Please close the rear of a tilting camera housing on a toy-sized drone; 50,000 a year. The tilt axis is the origin, with x along it, y up and z toward the lens, in mm.

The front half ends at z 0. It is 21.4 wide and 17 high with 1.6 corners, and its lower edge is notched 1.3 deep between x ±5.6. It has pilots for 1.7 × 5 screws at (±4.2, 5), which need 3.8 of depth. Trunnions 3.1 thick run along the x axis from x ±7.5 outward, each with an O-ring (3 bore, 1 section) at x ±9.0 that must be squeezed.

The camera module's back is at z 0, centred at y −1.9. A foam pad 7.6 × 3 × 1.5 is stuck to it and must press it forward. Its flat lead ends in a tab 12.5 wide, which has to pass out to the rear.

Fixed stops at x ±9 meet this part's rear face, 6.5 behind the axis, with the lens ahead and with it straight down.

The stops fix the depth: the rear face lies at z −6.5 and is flat where they touch it, so the same face ends the travel both ways. The outline and the notch follow the front half. ABS with 1.1 mm walls, injection moulded, is stiff enough for a part moved by fingers. A solid trunnion socket would be a block 3.3 mm thick, three times the wall, and would leave sink marks on the flank and the rear face. So each has a pocket from the rear, centred at x ±9, y 0, 1.1 mm wide in x, 4.6 mm long in y and 3 mm deep; that leaves about 1.1 mm beside it and under the groove, and stays clear of the stops, which touch the face only beyond y ±6.5.

Each side has half of a trunnion socket, bored 3.35 mm, with half of a 4.7 mm groove. Round the trunnion that leaves 0.8 mm for the 1 mm O-ring, so closing the halves squeezes it.

The screws sit deep in two cups, with 1.2 mm of plastic under each head. A 5 mm screw then reaches 3.8 mm into the front half, and its head stays clear of the stops.

Two posts end at z −1.05. They press the 1.5 mm foam by 0.45 mm, which holds the module forward without a hard fit. The lead leaves through a slot 13.3 × 1.4 mm, wide enough for its tab.

CAD program (FreeCAD, mm):

```python
"""Camera back."""

import math
import FreeCAD as App
import Part
from FreeCAD import Vector

WALL = 1.2
DRAFT = 1.0
PIN_DRAFT = 0.6
CLEAR_D = 1.9
RECESS_D = 3.6
CUP_D = 5.7
SIDES = (1, -1)
PAD = (7.6, 3, 1.5)
PAD_SQUEEZE = 0.45
FLEX_TAIL = 12.5
CAM_W, CAM_H, CAM_HALF, CAM_WALL, CAM_NOTCH = 21.4, 17, 6.5, 1.1, (5.6, 1.3)
LENS_Y = -1.9
STUB_BORE = 3.35
STUB_END = 7.5
GLAND_X = 9.0
GLAND_W = 1.3
GLAND_D = 4.7
CAMERA_SCREWS = [(s * 4.2, 5) for s in SIDES]
FLEX_SLOT = (0.45, 1.85)
SOCKET_CORE = (1.1, 4.6, 3)   # the pocket behind each trunnion socket, against sink marks: x, y, depth


def tan(angle):
    return math.tan(math.radians(angle))


def whole(half):
    """A plan from its +x half."""
    return half + [(-x, y, r) for x, y, r in reversed(half)]


def rect(x0, x1, y0, y1, r=0):
    return [(x0, y0, r), (x1, y0, r), (x1, y1, r), (x0, y1, r)]


def outline(corners, z=0.0, grow=0.0):
    """A wire at height z through counterclockwise corners (x, y, radius), offset outward by grow."""
    ring = [Vector(x, y, z) for x, y, r in corners]
    bends = []
    for k, corner in enumerate(corners):
        come = (ring[k] - ring[k - 1]).normalize()
        go = (ring[(k + 1) % len(ring)] - ring[k]).normalize()
        turn = math.atan2(come.cross(go).z, come.dot(go))
        out = Vector(come.y + go.y, -come.x - go.x, 0).normalize()
        tip = ring[k] + out * (grow / math.cos(turn / 2))
        r = corner[2] + grow if corner[2] else 0
        back = r * math.tan(turn / 2)
        middle = tip - out * (r * (1 / math.cos(turn / 2) - 1))
        bends.append((tip - come * back, middle, tip + go * back, r))
    edges = []
    for (start, middle, end, r), following in zip(bends, bends[1:] + bends[:1]):
        if r:
            edges.append(Part.Arc(start, middle, end).toShape())
        edges.append(Part.LineSegment(end, following[0]).toShape())
    return Part.Wire(edges)


def pad(corners, z0, z1, taper=DRAFT, grow=0.0):
    """A drafted extrusion: the plan holds at z0 and narrows toward z1."""
    end = grow - abs(z1 - z0) * tan(taper)
    return Part.makeLoft([outline(corners, z0, grow), outline(corners, z1, end)], True, True)


def boss(places, d, z0, z1, taper=PIN_DRAFT):
    """Round drafted bosses, downward: d holds at z0 and narrows toward z1."""
    h = z0 - z1
    tip = d / 2 - h * tan(taper)
    return [Part.makeCone(tip, d / 2, h, Vector(x, y, z1)) for x, y in places]


def rod(d, x0, x1):
    """A cylinder along x."""
    return Part.makeCylinder(d / 2, x1 - x0, Vector(x0, 0, 0), Vector(1, 0, 0))


def both_sides(shapes):
    """The +x shapes and their mirror images."""
    return shapes + [s.mirror(Vector(0, 0, 0), Vector(1, 0, 0)) for s in shapes]


CAM_PLAN = whole([
    (CAM_NOTCH[0] - 0.8, CAM_NOTCH[1] - CAM_H / 2, 0),
    (CAM_NOTCH[0], -CAM_H / 2, 0),
    (CAM_W / 2, -CAM_H / 2, 1.6),
    (CAM_W / 2, CAM_H / 2, 1.6),
])


def camera_cup():
    """Half of the housing, with half of each trunnion socket and its O-ring groove."""
    cup = pad(CAM_PLAN, 0, 0.4 - CAM_HALF)
    cup = cup.fuse(pad(CAM_PLAN, 0.4 - CAM_HALF, -CAM_HALF, 45, -(CAM_HALF - 0.4) * tan(DRAFT)))
    cup = cup.cut(pad(CAM_PLAN, 0, CAM_WALL - CAM_HALF, DRAFT, -CAM_WALL))
    socket = pad(rect(STUB_END - 0.1, CAM_W / 2 - 0.5, -3.4, 3.4), 0, 0.8 - CAM_HALF, -DRAFT)
    cup = cup.multiFuse(both_sides([socket]))
    return cup.cut(both_sides([
        rod(STUB_BORE, STUB_END - 1, CAM_W),
        rod(GLAND_D, GLAND_X - GLAND_W / 2, GLAND_X + GLAND_W / 2),
    ])).removeSplitter()


def make_camera_back():
    core_w, core_l, core_depth = SOCKET_CORE
    shell = camera_cup()

    rib = pad(rect(2.5, 3.7, LENS_Y - 3, LENS_Y + 2), PAD_SQUEEZE - PAD[2], 0.8 - CAM_HALF, -PIN_DRAFT)
    bosses = boss(CAMERA_SCREWS, CUP_D - 0.1, 0, 0.8 - CAM_HALF, -PIN_DRAFT)
    shell = shell.multiFuse(bosses + both_sides([rib])).removeSplitter()

    recesses = boss(CAMERA_SCREWS, RECESS_D - 0.1, -WALL, -CAM_HALF, -PIN_DRAFT)
    holes = [Part.makeCylinder(CLEAR_D / 2, WALL, Vector(x, y, -WALL)) for x, y in CAMERA_SCREWS]
    core = pad(rect(GLAND_X - core_w / 2, GLAND_X + core_w / 2, -core_l / 2, core_l / 2),
               -CAM_HALF, core_depth - CAM_HALF, PIN_DRAFT)
    slot = pad(rect(-FLEX_TAIL / 2 - 0.4, FLEX_TAIL / 2 + 0.4, *FLEX_SLOT, 0.4),
               -CAM_HALF, CAM_WALL - CAM_HALF, 0)
    return shell.cut(recesses + holes + both_sides([core]) + [slot]).removeSplitter()


result = make_camera_back()
Part.show(result)
```
